The outer face of a steriliser's door, warm and wiped daily, hides a steel frame and carries no load. Taking x and z from the chamber's axis and y forward from the liner plate that closes its back, the frame fills x -178 to 158, z ±48, up to y 52 (53 left of x -118), and two upright bars at x ±66 reach z ±100, up to y 6. M4 screws come through the liner at x -171 and 122, z ±158. A 148 mm knob turns at x 78, its underside at y 57, on a 12 mm shaft whose 18 mm collar reaches y 55, over a bridge at y 52; an 18 mm bolt slides out to the right at y 35; and a fixed hinge lug, z ±31, swings out through the left side as far forward as y 43. The neighbouring fascia's edge is an arc of 475 mm radius about x -307 at the cabinet's face, y -21, and leans away from the door by 0.75° toward the front, and 2,000 covers are needed a year.

A bulged shell with a round well and a curved edge suits moulding, and 2,000 a year carries the tool. I use flame-retardant PC-ABS with an even 3 mm wall and 0.75° of draft.

The front bulges on a 350 mm radius to y 66, which clears the frame. The knob turns in a well with its floor at y 56, 1 mm under the knob and 1 mm clear at its edge. The floor's inner side is at y 53, 1 mm from the bridge, so a 34 mm hole lets the shaft's collar stand through.

The right edge follows the fascia's arc at 472.5 mm radius, a gap of 2.5 mm at the cabinet's face. The draft of both edges widens it to 3 mm at the cover's back and nearly 5 mm at its front. A slide forms the bolt's 20 mm hole in the right edge. The lug's window in the left side is open at the back and reaches y 45. Its edges lean 4°, so the core can shut off against the cavity without another slide. Four bosses with 5 mm holes take threaded inserts for the liner screws.

The model, in CadQuery:

```python
"""Door cover. x and z are the brief's; y runs backward, toward the chamber, and the liner's front face is at y -21."""

import math
import cadquery as cq

SKIN = 1
HALF, NOSE, KINK, BULGE_Y, BULGE_R = 173, -57, 132, -87, 350  # side profile of door and fascia
WALL, DRAFT = 3, 0.75  # of the mouldings
EDGE_X, EDGE_R, EDGE_GAP = 168, 475, 2.5  # the arc between door and fascia
DOOR_LEFT, LINER_Y = -186, -20
LINER_SCREWS = [(x, z) for x in (-171, 122) for z in (-158, 158)]
WINDOW_Y, SHUT_OFF = -66, 4  # the door cover's window for the hinge lug, and the lean of its edges
BAR_Z = 32
BAR_END = 158
KNOB_X = 78
KNOB_D = 148
WELL_Y = -77
BOLT_D = 18
BOLT_Y = -56
X, Y = cq.Vector(1, 0, 0), cq.Vector(0, 1, 0)


def bulge(z):
    """The y of the bulged front at a height from the chamber's axis."""
    return BULGE_Y + BULGE_R - math.sqrt(BULGE_R**2 - z**2)


def front_body(inset):
    """The solid behind the bulged front, between the door's left side and the arc between door and fascia."""
    lean = math.tan(math.radians(DRAFT))
    side = (
        cq.Workplane("YZ", origin=(-400, 0, 0))
        .moveTo(bulge(KINK), KINK)
        .threePointArc((BULGE_Y, 0), (bulge(KINK), -KINK))
        .lineTo(NOSE, -HALF - NOSE * lean)
        .lineTo(20, -HALF - 20 * lean)
        .lineTo(20, HALF + 20 * lean)
        .lineTo(NOSE, HALF + NOSE * lean)
        .close()
        .val()
    )
    for y, radius in ((bulge(KINK), 30), (NOSE, 10)):
        side = side.fillet2D(radius, [v for v in side.Vertices() if abs(v.Y - y) < 0.01])
    if inset:
        side = side.offset2D(-inset)[0]
    body = cq.Workplane("YZ", origin=(-400, 0, 0)).newObject([side]).toPending().extrude(800)

    x = DOOR_LEFT + inset
    left = (
        cq.Workplane("XY", origin=(0, 0, -200))
        .polyline([(x, 0), (x + 100 * lean, -100), (x + 380, -100), (x + 380, 0)])
        .close()
        .extrude(400)
    )
    radius = EDGE_R - EDGE_GAP - inset
    right = cq.Solid.makeCone(radius, radius - 100 * lean, 100, cq.Vector(EDGE_X - EDGE_R, 0, 0), -Y)
    return (
        body.intersect(left)
        .intersect(right)
        .edges("not |X")
        .filter(lambda e: e.BoundingBox().ymax < -40)
        .fillet(WALL + 1 - inset)
    )


def door_body(inset):
    """The door cover's outside, or a body so far inside it, with the knob's well."""
    well = cq.Solid.makeCone(
        KNOB_D / 2 + 1 + inset, KNOB_D / 2 + 2 + inset, 20, cq.Vector(KNOB_X, WELL_Y + inset, 0), -Y
    )
    return front_body(inset).cut(well)


COVER_Y = LINER_Y - SKIN


def lug_window():
    top = BAR_Z + 1
    mouth = top + (COVER_Y - WINDOW_Y) * math.tan(math.radians(SHUT_OFF))
    return (
        cq.Workplane("YZ", origin=(DOOR_LEFT - 1, 0, 0))
        .polyline([(COVER_Y, -mouth), (COVER_Y, mouth), (WINDOW_Y, top), (WINDOW_Y, -top)])
        .close()
        .extrude(6)
        .edges("|X and <Y")
        .fillet(2)
    )


def boss(d, length, at, way):
    """A moulded boss, d across at its free end, that widens along way."""
    return cq.Solid.makeCone(d / 2, d / 2 + length * math.tan(math.radians(0.6)), length, at, way)


def cored(body, d, seat, length, at, way):
    """Cuts a moulded hole: a straight seat, then a taper."""
    tip = d / 2 - (length - seat) * math.tan(math.radians(0.55))
    return body.cut(cq.Solid.makeCylinder(d / 2, seat, at, way)).cut(
        cq.Solid.makeCone(d / 2, tip, length - seat, at + way * seat, way)
    )


cover = (
    door_body(0)
    .cut(door_body(WALL))
    .cut(cq.Workplane(origin=(-300, COVER_Y, -200)).box(600, 30 - COVER_Y, 400, centered=False))
)
for x, z in LINER_SCREWS:
    at = cq.Vector(x, COVER_Y, z)
    cover = cover.union(boss(9, COVER_Y - NOSE, at, -Y))
    cover = cored(cover, 5, 8, COVER_Y - NOSE - 2, at, -Y)
cover = (
    cover.cut(cq.Solid.makeCylinder(34 / 2, 10, cq.Vector(KNOB_X, WELL_Y - 2, 0), Y))
    .cut(cq.Solid.makeCylinder((BOLT_D + 2) / 2, 10, cq.Vector(BAR_END, BOLT_Y, 0), X))
    .cut(lug_window())
)

result = cover
```
